- Closes the top of the knee space in a ride-on machine's rear wall, between the operator's knees and the desk's wiring. An electrician must be able to take it away from the seat side.
- Datum: the wall's outer face and the top edge of the knee space.
- The wall is 6 mm thick, with an opening 430 mm wide whose upper edge lies 7 mm above the datum edge.
- The front panel of the knee space is 3 mm thick, and its inner face lies 159 mm in from the datum face.
- Three M6 threads in the wall, 26 mm above the datum edge, at the middle and 170 mm to each side.
- Knocks from knees, about 200 N; rain and hosing.
- 150 a year.

One fold does both jobs: a flat roof that slides in through the opening, and an upturned flange that lies on the outside of the wall. Three button-head screws go in from the seat side, so nobody reaches behind the desk to remove it.

The roof reaches 162 mm past the wall's face and rests on the front panel's top edge. It is 428 mm wide, which leaves 1 mm on each side of the opening. At 3 mm thick it passes under the opening's upper edge with 4 mm to spare.

A knee knocks from below and lifts the roof off that edge, so the flange holds it alone. 200 N at the middle, spread over 150 mm of width, gives roughly 72 MPa in S235. The flange stands 38 mm high, which puts 12 mm of metal above the screw centres, and its holes are 7 mm for M6. Laser and press brake make it without tooling, and it is powder coated on its own.

The part in CadQuery (millimetres):

```python
"""Knee roof, drawn where it sits in the machine: the wall's outer face is x = 1286, the top edge of the knee space is z = 1022, and the seat lies toward +x."""

import cadquery as cq

PLATE = 6  # chassis plate
REAR_END = 1283
DESK_T = 3
KNEE_X, KNEE_HALF, KNEE_TOP, KNEE_T = 1127, 215, 1022, 3  # KNEE_X is the front panel's inner face
ROOF_SCREWS = [(y, 1048) for y in (-170, 0, 170)]
WALL_X = REAR_END - DESK_T
BEND_R = 3  # inside of the fold

back = WALL_X + PLATE + KNEE_T
front = KNEE_X - KNEE_T
flange_top = ROOF_SCREWS[0][1] + 12
outer_r = BEND_R + KNEE_T

roof = (
    cq.Workplane("XZ")
    .moveTo(front, KNEE_TOP)
    .lineTo(back - outer_r, KNEE_TOP)
    .tangentArcPoint((back, KNEE_TOP + outer_r), relative=False)
    .lineTo(back, flange_top)
    .lineTo(back - KNEE_T, flange_top)
    .lineTo(back - KNEE_T, KNEE_TOP + outer_r)
    .tangentArcPoint((back - outer_r, KNEE_TOP + KNEE_T), relative=False)
    .lineTo(front, KNEE_TOP + KNEE_T)
    .close()
    .extrude(KNEE_HALF - 1, both=True)
)

screw_holes = (
    cq.Workplane("YZ", origin=(back, 0, 0))
    .pushPoints(ROOF_SCREWS)
    .circle(7 / 2)
    .extrude(-KNEE_T)
)

result = roof.cut(screw_holes)
```
